Please design the curved runner under a sliding door; it carries the door, its rollers and its toothed rack.

Radii are from the door's turning axis, angles from the door's middle. The runner rests on a flat acetal track with a 10.3 mm groove at radius 206 mm. The track's outer edge is at 214 mm, and its sunk screw heads reach out to 196.5 mm. Two ball-bearing rollers hang in the groove at ±40°, each on an M3 × 10 screw behind 6 mm of ring and bearing. On top lies an acetal rack with M3 × 10 screws at ±18° and ±52°, radius 206 mm; they enter 5.5 mm. Outside, a 1 mm sheet web of 215.9 mm inner radius carries the door leaf, which ends at 59.5°.

The door weighs under 1 kg, and the drive turns it with up to 5 N m. Indoors. 200 a year.

Everything attaches to one flat curved strip, so I laser cut it from 5052 aluminium, then drill and tap it: 2.5 mm tapping holes are too small to laser cut cleanly through 6 mm. Aluminium slides on acetal without grease.

The inner radius is 197 mm. That clears the track's screw heads by 0.5 mm and leaves 3.9 mm of track to slide on inside the groove. Outside the groove it bears on another 2.9 mm. The outer radius is 215.8 mm, for a 0.1 mm glue line to the web.

Thickness is 6 mm because the rack's screws enter 5.5 mm and mustn't come out over the track. It also gives the web a 6 mm high bond. The roller screws, from below, hold by 4 mm, or eight turns.

All six threads are M3 on the groove's radius. The strip ends at 57° each side, just short of the leaf's edges.

The part in FreeCAD (millimetres):

```python
"""Sill arc, the runner under the door. The origin is on the door's turning axis, and the door's middle lies toward -y."""

import math
import FreeCAD as App
import Part
from FreeCAD import Vector

WALL = 3  # of the door leaf
BOND = 0.1  # glue line
DOOR_R = 220
GROOVE_R = 206
ROLLER_ANGLE = 40
ARC_IN = 197
ARC_T = 6
ARC_ANGLE = 57
RACK_SCREW_ANGLES = (-52, -18, 18, 52)
WEB_T = 1


def sin(angle):
    return math.sin(math.radians(angle))


def cos(angle):
    return math.cos(math.radians(angle))


def polar(radius, azimuth):
    return Vector(radius * sin(azimuth), -radius * cos(azimuth), 0)


def sector(inner, outer, half_angle):
    """A piece of a ring, even about -y, the door's middle."""
    a, b, c = [polar(outer, angle) for angle in (-half_angle, 0, half_angle)]
    d, e, f = [polar(inner, angle) for angle in (half_angle, 0, -half_angle)]
    ring = [Part.Arc(a, b, c), Part.LineSegment(c, d), Part.Arc(d, e, f), Part.LineSegment(f, a)]
    return Part.Face(Part.Wire([curve.toShape() for curve in ring]))


ARC_THREADS = {3: [polar(GROOVE_R, a) for a in (-ROLLER_ANGLE, ROLLER_ANGLE, *RACK_SCREW_ANGLES)]}
WEB_R = DOOR_R - WALL - BOND - WEB_T
outline = sector(ARC_IN, WEB_R - BOND, ARC_ANGLE)

flat = outline.extrude(Vector(0, 0, ARC_T))
for d, places in ARC_THREADS.items():
    flat = flat.cut([Part.makeCylinder(d / 2, ARC_T + 2, place - Vector(0, 0, 1)) for place in places])

result = flat
Part.show(result)
```
